An adjusting rod sets the tilt of a pump head. Its eye, 12 mm across, 6 mm wide and bored for a 5 mm pin, must be hinged to the head's bracket. This is the part between them.

Take the pin's axis as datum. The bracket is 3 mm stainless sheet; its front face is level with the axis and its edge lies 11 mm to the left. It has two M3 threads 15 mm left of the axis, 8.6 apart. The pump's round flange begins 19.5 mm left of the axis, so nothing may go farther.

The rod pulls with up to 100 N towards the rear, 4 to 12 degrees off square to the bracket's face as the tilt changes. Saline may drip on it. With two pumps a machine we need 400 a year. Play at the pin would show up in the dose.

The pin hangs 11 mm beyond the bracket's edge, so the part is a short cantilever: a flat foot on the bracket and a slotted barrel round the pin.

The foot is 4 mm thick and 17 mm wide. At the edge the moment is 100 × 11 = 1,100 N mm, about 24 MPa. The foot tips about that edge, 4 mm from the screws, so they share 275 N. Countersunk M3 screws leave the top flat, and the foot ends 0.5 mm short of the pump's flange.

The barrel is 11 mm across. Its slot is 6.2 wide for the 6 mm eye, which holds the rod sideways and lets it swing. The pin is a press fit in both cheeks, so only the eye moves on it.

I mill the outline from the side in 304, then cut the slot. The two inner corners where foot and barrel meet have a radius of 3 mm, because no end mill can cut them sharp. The lower one ends 3 mm short of the bracket's edge. One solid piece has no bend that could spring and change the dose.

The part in CadQuery (millimetres):

```python
"""Clevis. Takes the adjuster's eye; the origin is the middle of its pin.

x points right, y along the pin and z to the pump's front, so BACK below means along the pin and UP means to the front.
"""

import cadquery as cq

CLEAR = {3: 3.4, 4: 4.5, 5: 5.5, 6: 6.6}
COUNTERSINK = {3: 6.8, 4: 9}
LEAD_IN = 0.5
PRESS = 0.02
BACK = (0, 1, 0)
UP = (0, 0, 1)

CLEVIS_X, CLEVIS_R, CLEVIS_W, CLEVIS_FOOT, CLEVIS_T, CLEVIS_HOLE_X, CLEVIS_HOLES = 55, 5.5, 17, 36, 4, 40, 8.6
EYE_D = 12
EYE_W = 6


def on(point, way):
    """A workplane whose z points along way."""
    return cq.Workplane(cq.Plane(origin=point, xDir=(1, 0, 0), normal=way))


foot = cq.Workplane("XY").box(CLEVIS_X - CLEVIS_FOOT, CLEVIS_W, CLEVIS_T, centered=(False, True, False))

clevis = (
    cq.Workplane("XZ")
    .circle(CLEVIS_R)
    .extrude(CLEVIS_W / 2, both=True)
    .union(foot.translate((CLEVIS_FOOT - CLEVIS_X, 0, 0)))
    .edges("|Y")
    .edges(cq.selectors.BoxSelector((-CLEVIS_R - 1, -CLEVIS_W, -1), (-1, CLEVIS_W, CLEVIS_T + 1)))
    .fillet(3)  # the end mill's radius where foot and barrel meet
)

eye_slot = (
    cq.Workplane("XY")
    .box(EYE_D / 2 + 1 + CLEVIS_R, EYE_W + 0.2, 3 * CLEVIS_R, centered=(False, True, True))
    .translate((-EYE_D / 2 - 1, 0, 0))
)
clevis = clevis.cut(eye_slot)

# Seats with a lead-in.
clevis = (
    clevis.copyWorkplane(on((0, CLEVIS_W / 2, 0), BACK))
    .pushPoints([(0, 0)])
    .cskHole(5 - PRESS, 5 - PRESS + 2 * LEAD_IN, 90)
)

clevis = (
    clevis.copyWorkplane(on((CLEVIS_HOLE_X - CLEVIS_X, 0, CLEVIS_T), UP))
    .rarray(1, CLEVIS_HOLES, 1, 2)
    .cskHole(CLEAR[3], COUNTERSINK[3], 90)
)

result = clevis
```
